A raised rim runs round each tall door opening of a power cabinet, and the door's foam seals on it. Two of this part, one turned over, make one rim. Each cabinet has two such openings, so 60 cabinets a year take 240 parts.

- Opening in the front skin: 840 x 1,610 mm, in 3 mm sheet, with 6 mm corners. The rim is welded into it.
- Door: when shut, its inner face is 23 mm in front of the skin's face. It carries foam 8 mm thick and 14 mm wide, centred 1.5 mm inside the opening's edge.
- Seal: IP65 against hosing and conducting dust. The foam wants 25 to 40% squeeze.
- Passage: panels 800 mm wide go in through the rim.
- Tabs for the door's stay and switch, 6 mm thick, are welded under the top run.

Foam squeezed by 25 to 40% is 6 to 4.8 mm thick, so I aim at 5.5 mm, or 31%. With the door's inner face at 23 mm, the rim must stand 17.5 mm in front of the skin. It also fills the skin's 3 mm, which makes the strip 20.5 mm wide.

A closed ring is awkward to fold, so the rim is split at mid-height. Each half is a strip of 3 mm S235, laser cut and folded to a U with two bends, 840 mm across and 805 mm high outside. Both halves are the same part. Where their ends meet, they are welded right through and ground flush under the foam, and the seam to the skin is closed all round: a slit in either would let water and dust past the seal.

The inside bend radius is 3 mm, so the outside is 6 mm and fits the opening's corners. The strip's middle lies 1.5 mm inside the opening, on the foam's centre line, with 5.5 mm of foam to spare on either side.

The clear width is 834 mm, and an 800 mm panel passes. The collar is powder coated with the body.

The part in OpenSCAD (millimetres):

```openscad
// Tall collar.

$fn = 96;

SKIN = 3;
TALL = [880, 1650];
LAP = 20;  // a door's lap over its opening
COLLAR_H = 17.5;  // the collar that it seals on

eps = 0.01;

door = TALL;

x = door[0] / 2 - LAP - SKIN / 2;
y = door[1] / 2 - LAP - SKIN / 2;

// A closed ring of sheet of thickness t along a middle line of half sizes x and y,
// with square bends of inside radius r.
module folded(x, y, t, r) {
    core = [2 * (x - t / 2 - r), 2 * (y - t / 2 - r)];
    difference() {
        offset(r = r + t) square(core, center = true);
        offset(r = r) square(core, center = true);
    }
}

// The upper half of the ring, open at y = 0
translate([0, 0, -SKIN])
    linear_extrude(height = SKIN + COLLAR_H)
        intersection() {
            folded(x, y, SKIN, SKIN);
            translate([-x - SKIN / 2 - eps, 0])
                square([2 * x + SKIN + 2 * eps, y + SKIN / 2 + eps]);
        }
```
